We need the floor of a folding quadcopter's body, 2,000 a year. A 1.6 mm circuit board lies on it over a thin film, and everything above is screwed down through it. From the body's centre, x sideways and y aft, in mm:

- arm latches, 2 mm screws: (±43.8, -92.5), (±42.4, 71.2)
- side walls, 2 mm screws: x ±21.5 at y ±22.5 and ±52.5
- standoffs, M2.5: (±22, -110), (±22, -66), (±10.5, 79)
- flight board posts, M3: (±15.25, ±15.25)
- a 2.5 mm cable tie, down and up through (±4.5, 61)

The arms pivot above it at (±31, -79) and (±24, 74), but nothing of them passes through. Each arm brings up to 0.66 N m of bending, shared with a second plate 20 mm above the board. Folded motor feet pass outside x ±30 between y -50 and 55. The craft lands on its underside, on dry grass. Keep it light.

This is a flat part with holes and no bends, so I rout it from 1.5 mm phenolic laminate in one set-up, with no tool to pay for.

The outline follows the screws. A wing runs out to each latch, with an ear that leaves at least 2.2 mm of laminate beside the screw hole. Between the wall screws the waist draws in to 45 mm and swells to 49 mm at each screw. That saves mass and stays well inside the folded feet. The plate runs from y = -133.5 to 100.

I leave it closed under the pivots. A hole there would weaken each wing just where the arm's moment enters.

Holes are 2.2, 2.7 and 3.2 mm for the three screw sizes, and the tie uses the 3.2 mm drill size too. They have no countersinks, because the heads below serve as feet.

CAD program (build123d, mm):

```python
"""Lower plate."""

from math import acos, cos, radians, sin, tan
from build123d import *

PLATE = 1.5
M2_HOLE, M25_HOLE, M3_HOLE = 2.2, 2.7, 3.2
FILM_HOLE = 3.2  # sizes the notches in the film above; this plate has none
FRONT_PIVOT, REAR_PIVOT = (31, -79), (24, 74)
FRONT_OPEN, REAR_OPEN = 106, 68
LATCH_REACH = 16  # from the pivot
LATCH_POST = 9.5
WALL_SCREW_X = 21.5
WALL_SCREWS_Y = (-52.5, -22.5, 22.5, 52.5)
STANDOFFS = [(22, -110), (22, -66), (10.5, 79)]
WAIST, LOWER_WAIST, TAIL_X = 24.5, 22.5, 17.5
WING_HALF, WING_EAR, WING_TIP = 10.6, 11.9, 19.5
WING_SHIFT = -1  # the wing is centred on the latch, not on the tube
LOWER_TAIL_Y = 100
STACK = 30.5
LEAD_TIE = (4.5, 61)
SIDES = (1, -1)  # left, right


def both(points):
    """The points on the left, and their mirror images on the right."""
    return [(side * x, y) for x, y in points for side in SIDES]


def on_wing(pivot, angle, across, reach):
    """A point of a left wing: reach along the latched tube, across it toward the latch's mouth."""
    a = radians(angle)
    return (pivot[0] + reach * sin(a) - across * cos(a), pivot[1] + reach * cos(a) + across * sin(a))


WINGS = [(FRONT_PIVOT, FRONT_OPEN), (REAR_PIVOT, REAR_OPEN)]
LATCH_POSTS = both([on_wing(*wing, -LATCH_POST, LATCH_REACH) for wing in WINGS])
WALL_SCREWS = both([(WALL_SCREW_X, y) for y in WALL_SCREWS_Y])
STACK_HOLES = both([(STACK / 2, end * STACK / 2) for end in (-1, 1)])


def rounded(corners):
    """A face through (x, y, radius) corners."""
    points, runs = [Vector(x, y) for x, y, _ in corners], []
    for k, (here, (_, _, radius)) in enumerate(zip(points, corners)):
        back, on = (points[k - 1] - here).normalized(), (points[(k + 1) % len(points)] - here).normalized()
        half = acos(back.dot(on)) / 2
        crest = here + (back + on).normalized() * radius * (1 / sin(half) - 1)
        runs.append((here + back * radius / tan(half), crest, here + on * radius / tan(half)))
    edges = [Edge.make_line(runs[k - 1][2], run[0]) for k, run in enumerate(runs) if (runs[k - 1][2] - run[0]).length > 1e-6]
    edges += [Edge.make_three_point_arc(*run) for run, corner in zip(runs, corners) if corner[2]]
    face = Face(Wire(edges))
    return Sketch([face if face.normal_at().Z > 0 else -face])


def mirrored(left):
    """All corners, from those of the left half, nose to tail."""
    return left + [(-x, y, r) for x, y, r in reversed(left)]


def symmetric(left):
    return rounded(mirrored(left))


def wing(pivot, angle, front_root, aft_root, root_radius=1.2, notched=False):
    """Corners of a wing with an ear on each side; the latch's screw passes through the forward one. Only the film above is notched there instead."""
    ear = [(WING_HALF, 10.5, 2), (WING_EAR, 13.5, 2), (WING_EAR, 17.4, 2), (WING_EAR - 2.2, WING_TIP, 2)]
    side, foot = LATCH_POST + WING_SHIFT - FILM_HOLE / 2, LATCH_REACH - FILM_HOLE / 2
    post = [(WING_HALF, foot, 1), (side, foot, 1), (side, WING_TIP, 1)] if notched else ear
    corners = [(-WING_HALF, front_root, root_radius), *[(-u, r, f) for u, r, f in post], *reversed(ear), (WING_HALF, aft_root, root_radius)]
    return [(*on_wing(pivot, angle, u + WING_SHIFT, r), f) for u, r, f in corners]


def lower_outline():
    """Lower plate and power board share it; the waist stands back behind the walls, between the screws."""
    ears = [corner for y in WALL_SCREWS_Y[1:3] for corner in ((LOWER_WAIST, y - 5, 2), (WAIST, y - 2, 2), (WAIST, y + 2, 2), (LOWER_WAIST, y + 5, 2))]
    return symmetric([(13.5, -133.5, 2), (25, -127.5, 2), *wing(*WINGS[0], -2.8, -2, 3), (WAIST, -60, 2), (WAIST, -50.5, 2), (LOWER_WAIST, -47.5, 2),
                      *ears, (LOWER_WAIST, 47.5, 2), (WAIST, 50.5, 2), (WAIST, 59, 4), *wing(*WINGS[1], 1, -2.9, 3), (TAIL_X, LOWER_TAIL_Y, 3)])


LOWER_HOLES = [(M2_HOLE, LATCH_POSTS + WALL_SCREWS), (M25_HOLE, both(STANDOFFS)), (M3_HOLE, STACK_HOLES + both([LEAD_TIE]))]

with BuildPart() as plate:
    with BuildSketch():
        add(lower_outline())
        for d, places in LOWER_HOLES:
            with Locations(*places):
                Circle(d / 2, mode=Mode.SUBTRACT)
    extrude(amount=PLATE)

result = plate.part
```
